A robot's vertical arm hangs on the lower end of a toothed belt, 5 mm pitch and 30 mm wide, and this part fixes that end to the arm's column and sets the tension by more than one tooth. From the column's centre line, front face and lower end, M6 threads stand at y = 13.5 mm, z = 35 and 57 mm; the belt runs vertically with its middle 24 mm off the face and its back at y = 35 mm, and a fixed stop covers y below -4 mm with its underside at z = 5 mm. Below z = 12 mm the wrist passes 12 mm from the face. Higher up, the arm's last stage slides in front of the column: its rail, 15 mm wide on the centre line, runs 13 mm from the face, and the stage itself, from 28 mm out, reaches y = 22 mm with its screw heads. The belt pulls upward with up to 1.4 kN plus its tension, and 400 are needed a year.

The belt must be gripped off to one side and moved along its own line. A 10 mm plate lies on the column, inside the 12 mm that the wrist leaves, and a leg stands out from it to 48 mm. The leg has eight grooves for the belt's teeth and a shallow channel that squeezes its back under a cover: 1,400 / 8 = 175 N a tooth, before the tension.

Two slots for M6 screws allow 6 mm of travel, more than the 5 mm pitch. A lug reaches under the fixed stop and holds an M5 jack screw. The screw pushes against the stop's underside and draws the part down, and it also backs the slots against the belt's pull.

It is milled from one block of aluminium 6061, so no joint lies between the grooves and the slots. The cover's four M4 threads are in the leg.

The part in CadQuery (millimetres):

```python
"""Lift tensioner. The belt's lower end, on which the arm hangs; a jack screw draws it down its slots."""

import math
import cadquery as cq


def grid(us, vs):
    return [(u, v) for u in us for v in vs]


PITCH = {3: 0.5, 4: 0.7, 5: 0.8, 6: 1, 8: 1.25, 10: 1.5, 12: 1.75, 16: 2}
CLEAR = {3: 3.4, 4: 4.5, 5: 5.5, 6: 6.6, 8: 9, 10: 11, 12: 13.5, 16: 18}
TOOTH = {5: dict(back=1.2, land=0.57, deep=2, root=3, tip=1.8, groove=3.3, channel=1.6)}
BELT_PLAY = 6  # the belt is tensioned in slots, by more than a tooth
LIFT_PITCH = 5
LIFT_BELT_W = 30
LIFT_BELT_Y = 35
LIFT_ANCHOR_T = 10
LIFT_LEG = (48, 12, 42)
LIFT_LEG_Z = (25, 775)
LIFT_GROOVES = 8
LIFT_CLAMP_HOLES = grid((-20, 20), (8, 34))
ANCHOR_SCREW_Y = 13.5
LIFT_JACK_Y = -11
DOG_SCREWS = grid((-ANCHOR_SCREW_Y,), (15, 57))
TENSIONER_SCREWS = grid((ANCHOR_SCREW_Y,), (35, 57))


def tapped(body, plane, points, size, depth):
    """Blind threads, with the tap drill's run beyond them."""
    pitch = PITCH[size]
    drill = round(size - pitch + 0.01, 1)
    body = body.copyWorkplane(plane).pushPoints(points).circle(size / 2).cutBlind(depth)
    return body.copyWorkplane(plane).pushPoints(points).circle(drill / 2).cutBlind(depth + math.ceil(3 * pitch))


def belt_seat(body, plane, pitch, width, length, grooves):
    """A channel along the plane's y that squeezes the belt's web, with grooves for its teeth."""
    tooth = TOOTH[pitch]
    web = tooth["channel"]
    body = body.copyWorkplane(plane).rect(width + 0.1, length).cutBlind(web)
    return (
        body.copyWorkplane(plane)
        .rarray(pitch, pitch, 1, grooves)
        .slot2D(width + tooth["groove"], tooth["groove"])
        .cutBlind(web + tooth["deep"] + 0.2)
    )


LEG_BACK = LIFT_BELT_Y - LIFT_LEG[1]
LEG_STEP = LIFT_BELT_Y - 5
DOG_FOOT = DOG_SCREWS[0][1] - 10


def belt_leg(body, z):
    """A leg that grips eight teeth of the lift belt."""
    length, thick, height = LIFT_LEG
    body = body.union(cq.Workplane(origin=(-length, LEG_BACK, z)).box(length, thick, height, centered=False))
    seat = cq.Workplane("XZ", origin=(-length / 2, LIFT_BELT_Y, z + height / 2))
    body = belt_seat(body, seat, LIFT_PITCH, LIFT_BELT_W, height, LIFT_GROOVES)
    face = cq.Workplane("XZ", origin=(-length / 2, LIFT_BELT_Y, z))
    body = body.copyWorkplane(face).pushPoints(LIFT_CLAMP_HOLES[:2]).circle(4 / 2).cutBlind(thick)
    return tapped(body, face, LIFT_CLAMP_HOLES[2:], 4, 10)


lug, top, tip = DOG_FOOT - BELT_PLAY / 2 - 1, LIFT_LEG_Z[0] + LIFT_LEG[2], LIFT_JACK_Y - 6
tensioner = (
    cq.Workplane("YZ")
    .polyline([(tip, lug - 11), (LEG_STEP, lug - 11), (LEG_STEP, top), (1, top), (1, lug), (tip, lug)])
    .close()
    .extrude(-LIFT_ANCHOR_T)
    .edges(cq.selectors.NearestToPointSelector((-LIFT_ANCHOR_T / 2, 1, lug)))
    .fillet(7.5)
)
tensioner = belt_leg(tensioner, LIFT_LEG_Z[0])
tensioner = (
    tensioner.copyWorkplane(cq.Workplane("YZ"))
    .pushPoints(TENSIONER_SCREWS)
    .slot2D(BELT_PLAY + CLEAR[6], CLEAR[6], 90)
    .cutBlind(-LIFT_ANCHOR_T)
)
tensioner = (
    tensioner.copyWorkplane(cq.Workplane("XY", origin=(-LIFT_ANCHOR_T / 2, LIFT_JACK_Y, lug + 0.1)))
    .circle(5 / 2)
    .cutBlind(-12)
)

result = tensioner
```
